- Makes a toy's eyes roll, once per turn of the drive shaft (82 rpm).
- **Shaft:** 3 mm steel hexagon. The part goes on by hand.
- **Follower:** an acetal fork, 9.25 mm wide inside, from 6.15 to 7.85 mm out from the toy's middle plane. It pivots 19.4 mm ahead of the shaft and 1 mm below it, and must rock 9.4 degrees in all.
- **Sides:** a plate at 6 mm, and the end of a body sleeve at 8.8. The sleeve's bore is about 6.9 mm, and is free up to 12.9.
- **Load:** under 1 N while running; 28 N if someone grips the eyes.
- 100,000 a year.

The fork asks for a round eccentric. A 9 mm disc leaves it 0.25 mm of play, and the throw follows from the swing: 19.4 × sin 4.7° = 1.6 mm.

- Nylon is chosen because the fork is acetal, and two different plastics wear less on each other.
- The disc fills the gap between plate and sleeve, with 0.15 mm on each side. These two faces keep it in place, so it needs no fixing on the shaft.
- A disc of 2.5 mm alone would have a short grip on the hexagon. A 5.4 mm hub reaches into the sleeve's bore without touching it, and makes the seat 6 mm long.
- The hexagon is 0.02 mm larger than the shaft, with a lead-in, so it slides on by hand and the flats drive it.
- At its thinnest, beside the lead-in, there is still about 0.8 mm of wall between hexagon and rim.
- It is gated on the hub's end, which touches nothing.

The part in build123d (millimetres):

```python
"""Eye cam. An eccentric on the crank shaft, between the retaining plate and the left half's sleeve."""

import math
from build123d import *

CORE_DRAFT = 0.6  # ribs, bosses and bores
LEAD_IN = 0.3
PLAY = 0.15  # between moulded faces that slide
CRANK = (63.4, 48.3)
CRANK_ANGLE = 192
GEAR_SEAT = -8.8
SHAFT_AF = 3
HEX_L = 6
HEX_PLAY = 0.02
PLATE_BACK, PLATE_T = 4.8, 1.2
EYE_CAM_D, EYE_CAM_THROW, EYE_CAM_BACK = 9, 1.6, PLATE_BACK + PLATE_T + PLAY


def polar(centre, radius, angle):
    return centre[0] + radius * math.cos(math.radians(angle)), centre[1] + radius * math.sin(math.radians(angle))


def heading(a, b):
    return math.degrees(math.atan2(b[1] - a[1], b[0] - a[0]))


def slope(angle):
    return math.tan(math.radians(angle))


EYE_CAM = (CRANK[0], CRANK[1] + EYE_CAM_THROW)
HEXAGON = [polar((0, 0), (SHAFT_AF + HEX_PLAY) / math.sqrt(3), 30 + 60 * k) for k in range(6)]


def inset(points, by):
    """The polygon with every side moved inward."""
    area = sum(a[0] * b[1] - b[0] * a[1] for a, b in zip(points, points[1:] + points[:1]))
    moved = []
    for a, b, c in zip(points[-1:] + points[:-1], points, points[1:] + points[:1]):
        before, after = heading(a, b), heading(b, c)
        bend = (after - before + 180) % 360 - 180
        moved.append(polar(b, math.copysign(1, area) * by / math.cos(math.radians(bend / 2)), before + bend / 2 + 90))
    return moved


def contour(outline, z=0, by=0):
    """A closed wire at height z. A point starts a straight side, a list of points a curved one."""
    runs = [run if isinstance(run, list) else [run] for run in outline]
    points, edges = [(*p, z) for p in inset([p for run in runs for p in run], by)], []
    points.append(points[0])
    for run in runs:
        span, points = points[: len(run) + 1], points[len(run) :]
        edges.append(Edge.make_spline(span) if len(run) > 1 else Edge.make_line(*span))
    return Wire(edges)


def stack(outline, *levels):
    """A solid through the outline at several levels: (z, inset) each."""
    return Solid.make_loft([contour(outline, z, by) for z, by in levels], ruled=True)


def post(at, d, root, tip, draft=CORE_DRAFT):
    """A round post or core pin of diameter d at its tip, which thickens toward its root."""
    plane, long = Plane((*at, tip), x_dir=(1, 0, 0), z_dir=(0, 0, root - tip)), abs(tip - root)
    return Solid.make_cone(d / 2, d / 2 + long * slope(draft), long, plane) if draft else Solid.make_cylinder(d / 2, long, plane)


def hex_bore(root, tip):
    """The seat of the crank shaft, with a flat toward X and a lead-in at root."""
    return stack(HEXAGON, (root, -LEAD_IN), (root + math.copysign(0.4, tip - root), 0), (tip, 0))


with BuildPart() as cam:
    add(post(polar((0, 0), EYE_CAM_THROW, heading(CRANK, EYE_CAM) - CRANK_ANGLE), EYE_CAM_D, EYE_CAM_BACK, -GEAR_SEAT - PLAY, 0))
    add(post((0, 0), SHAFT_AF + 2.4, EYE_CAM_BACK + 1, EYE_CAM_BACK + HEX_L))
    add(hex_bore(EYE_CAM_BACK, EYE_CAM_BACK + HEX_L), mode=Mode.SUBTRACT)

result = cam.part
```
